- Houses a roller-lever switch's shaft, cam and centring spring; stops the swing at 70° each way. 200,000 a year.
- Datum: shaft axis (z, up) crossing plunger axis (y, forward).
- Base: face at y = -8.5, with a 14.4 mm bore 1.7 deep; the seal in it closes to 0.9.
- Front cap: at y = 6.5. Four M2 screws on a 13.2 mm square run from cap to base.
- Shaft, from above: journals 6.96 at z 12.7 to 17, 3.96 at z -8.4 to -5.85. O-ring at z = 15, for a 7 mm bore.
- Cam: radius 7, z -4 to -2.2. Its finger, up to z = 2.2, lands on y = -1, 5.6 mm from the axis, with 1.2 N m. Its lug, behind the spring's lower leg, sweeps a radius of 5.7 up to z = -0.6.
- Spring: 8.3 mm across. Its 1 mm lower leg rests on the head at z = -1.4, 202° anticlockwise from +x; its driver, up to z = 12.4, on a wall at x = 4.5.
- Plunger head: 11 mm across, behind the cam.
- Machine surface: z = -10.2.
- Switch's cover: behind the boss, its front edge at y = -8.5 at z = 10.9, leaning back to y = -9.2 at z = 14.8.
- Coolant, IP65; touchable metal earthed.

Bearings, stop and sealed shell have to stay in line under a hand's 1.2 N m. One aluminium die casting gives all three and can be earthed; the bearings are then reamed in one set-up.

The pocket is a cross, open to the front: 15 x 9 mm for the cam and 9 x 18.9 mm for the spring. Its four corners stay solid, so the screws pass through them with 1 mm of wall beside the pocket.

The floor of the cam's pocket, at y = -1, is the stop. It takes 1200/5.6 = 214 N. On the -x side, where the pocket for the spring's lower leg cuts into it, the finger bears on only 1.8 x 2.4 = 4.3 mm²: some 50 MPa.

The upper bearing is 7 mm and the lower one 4 mm. The lower hole is blind, so only the top needs a shaft seal. A 7.6 mm lead-in lets the O-ring enter without being cut.

At the back, a 14.2 mm spigot centres the head in the base. It is 0.8 mm high, which leaves 1.7 - 0.8 = 0.9 mm for the seal. The underside stays at least 0.2 mm off the machine.

The model, in build123d:

```python
"""Head."""

from build123d import *

UP = (Align.CENTER, Align.CENTER, Align.MIN)
DRAFT = 1
CORE_DRAFT = 2
BASE_L = 64
MOUNT_Y = 56
RUN_OUT = 0.6
SHAFT_Y = MOUNT_Y / 2 + 12.5
HEAD_W, HEAD_BACK, HEAD_FRONT = 20, BASE_L / 2 - SHAFT_Y, 6.5
BOSS_W, BOSS_TOP = 13, 17
HEAD_SCREWS = 13.2
HEAD_HOLE = 2.2
SPIGOT_D = 14.2
SPIGOT_H = 0.8
WELL_W, WELL_FOOT, WELL_TOP, WELL_BACK = 9, -6.1, 12.8, -4.6  # the spring's pocket
WING_W, WING_H, STOP_Y = 15, 9, -1  # the cam's pocket
JOURNAL_D = 7
FOOT_D = 4
FOOT_FLOOR = -8.6
LEAD_IN_D = 7.6
REAM_STOCK = 0.2
CROSS_Z = 11.7
CAM_R = 7
CAM_FLAT = 4.6
CAM_TOP = -2.2
LUG_R = 5.7
LUG_H = 1.6
PLUNGER_D = 11
WIRE_D = 1
LOW_LEG = 202


def across(y, z=0):
    """The upright plane at y; it faces back, toward -y."""
    return Plane(origin=(0, y, z), x_dir=(1, 0, 0), z_dir=(0, -1, 0))


def head_outline():
    half = HEAD_W / 2
    with BuildSketch() as outline:
        Rectangle(HEAD_W, HEAD_W)
        Polygon((-BOSS_W / 2, half), (BOSS_W / 2, half), (BOSS_W / 2 - 0.5, BOSS_TOP), (0.5 - BOSS_W / 2, BOSS_TOP), align=None)
        fillet(outline.vertices().filter_by(lambda v: abs(v.X) != BOSS_W / 2), 0.7)
    return outline.sketch


def pocket(width, foot, top, back):
    """A core that reaches from the head's front to y = back."""
    with BuildPart() as core:
        with BuildSketch(across(HEAD_FRONT, (foot + top) / 2)):
            RectangleRounded(width, top - foot, 0.8)
        extrude(amount=HEAD_FRONT - back, taper=DRAFT)
        fillet(core.edges().group_by(Axis.Y)[0], 0.5)
    return core.part


def clockwise_of(bearing, shift):
    """All on the clockwise side of a radial line that is shifted anticlockwise."""
    with BuildSketch() as half:
        with Locations(Rot(0, 0, bearing) * Pos(0, shift)):
            Rectangle(2 * HEAD_W, HEAD_W, align=(Align.CENTER, Align.MAX))
    return half.sketch


def leg_pocket():
    """The spring's lower leg rests on its slanted floor."""
    with BuildPart() as core:
        add(pocket(WING_W, -WING_H / 2, CAM_TOP + LUG_H + 0.5, WELL_BACK))
        with BuildSketch():
            add(clockwise_of(LOW_LEG, WIRE_D / 2))
            Circle(LUG_R + 0.2)
        extrude(amount=WING_H, both=True, mode=Mode.INTERSECT)
    return core.part


def head_core():
    with BuildPart() as core:
        add(pocket(WELL_W, WELL_FOOT, WELL_TOP, WELL_BACK))
        add(pocket(WING_W, -WING_H / 2, WING_H / 2, STOP_Y))  # its floor stops the cam's finger
        add(pocket(WING_W, -WING_H / 2, CAM_TOP + 0.5, -CAM_R - 0.3))
        add(leg_pocket())
    return core.part


def head_casting():
    with BuildPart() as head:
        with BuildSketch(across(HEAD_FRONT)):
            add(head_outline())
        extrude(amount=HEAD_FRONT - HEAD_BACK, taper=DRAFT)
        with BuildPart(mode=Mode.SUBTRACT):  # the boss ends in a cone toward the cover
            with Locations((0, 0, HEAD_W / 2 - 0.1)):
                Box(HEAD_W, HEAD_W, HEAD_W / 2, align=(Align.CENTER, Align.MAX, Align.MIN))
                Cone(8.3, 6.8, HEAD_W / 2, align=UP, mode=Mode.SUBTRACT)
        with Locations(across(HEAD_BACK)):  # spigot
            Cylinder(SPIGOT_D / 2, SPIGOT_H, align=UP)
        add(head_core(), mode=Mode.SUBTRACT)
        with BuildSketch(across(0.4 - CAM_FLAT)):  # bore for the plunger
            Circle(PLUNGER_D / 2 + 0.25)
        extrude(amount=HEAD_W, taper=-CORE_DRAFT, mode=Mode.SUBTRACT)
    return head.part


with BuildPart() as head:
    add(head_casting())
    with Locations((0, 0, BOSS_TOP)):  # the shaft's two greased bearings, H7, with a lead-in for its O-ring
        CounterSinkHole(JOURNAL_D / 2, LEAD_IN_D / 2, BOSS_TOP - CROSS_Z, 60)
        Hole(FOOT_D / 2, BOSS_TOP - FOOT_FLOOR - RUN_OUT)
        Hole((FOOT_D - REAM_STOCK) / 2, BOSS_TOP - FOOT_FLOOR)
    with Locations(across(0)):
        with GridLocations(HEAD_SCREWS, HEAD_SCREWS, 2, 2):
            Hole(HEAD_HOLE / 2)

result = head.part
```
